Each front wheel of a three-wheeled flying car turns on two 6205 bearings on a fixed axle. I need the piece that sets the distance between their inner rings, so that the nut can be tightened hard without loading the balls.

Seen from the inner bearing's inboard face, the bearings start at 0 and 47 mm, and each is 15 mm wide. The inner rings are 25 mm in the bore and 33.6 mm outside, with seals beyond that. The axle between them is 24.99 mm. The hub turns round the piece, with a bore of 46 mm.

The nut clamps the stack with up to 20 kN. Road damp may get in. Four are needed a year.

The gap between the inner rings is 47 − 15 = 32 mm, and that length is the one size that matters: too short, and the nut preloads the balls. So the spacer is a plain sleeve with both ends faced square, turned from C45.

The bore is 25.5 mm, to slide over the axle without locating on it. The outside is 31 mm, which stays inside the 33.6 mm rings and so can't touch a seal or the turning hub.

Corners are broken by only 0.3 mm, to keep the end faces wide. Past the 1 mm corners of the rings they then bear between 27 and 30.4 mm, about 150 mm², so 20 kN presses on them with some 130 MPa. Steel holds its length under that. Zinc plating keeps off rust.

The part in FreeCAD (millimetres):

```python
"""Hub spacer.

z runs outboard from its inboard end, which lies 15 mm outboard of the inner bearing's inboard face.
HUB_BEARING_XS gives the bearings' inboard faces from the middle of the car.
"""

import FreeCAD as App
import Part
from FreeCAD import Vector


def chamfered(outline):
    """A turned outline (r, z); a third number breaks that corner by so much."""
    points = []
    for k, (r, z, *size) in enumerate(outline):
        corner = Vector(r, 0, z)
        near = [outline[(k + step) % len(outline)] for step in (-1, 1)]
        if size:
            points += [corner + (Vector(p[0], 0, p[1]) - corner).normalize() * size[0] for p in near]
        else:
            points.append(corner)
    return points


B6205 = (25, 52, 15, 33.6)


def sleeve_outline(bore, outside, length, edge):
    return chamfered([(bore / 2, 0, edge), (outside / 2, 0, edge), (outside / 2, length, edge), (bore / 2, length, edge)])


HUB_BEARING_XS = (415, 462)
HUB_SPACER_OUTLINE = sleeve_outline(B6205[0] + 0.5, 31, HUB_BEARING_XS[1] - HUB_BEARING_XS[0] - B6205[2], 0.3)


def spun(outline):
    """Revolves an outline (r, z) about z."""
    section = Part.Face(Part.makePolygon(outline + outline[:1]))
    return section.revolve(Vector(0, 0, 0), Vector(0, 0, 1), 360)


result = spun(HUB_SPACER_OUTLINE)
Part.show(result)
```
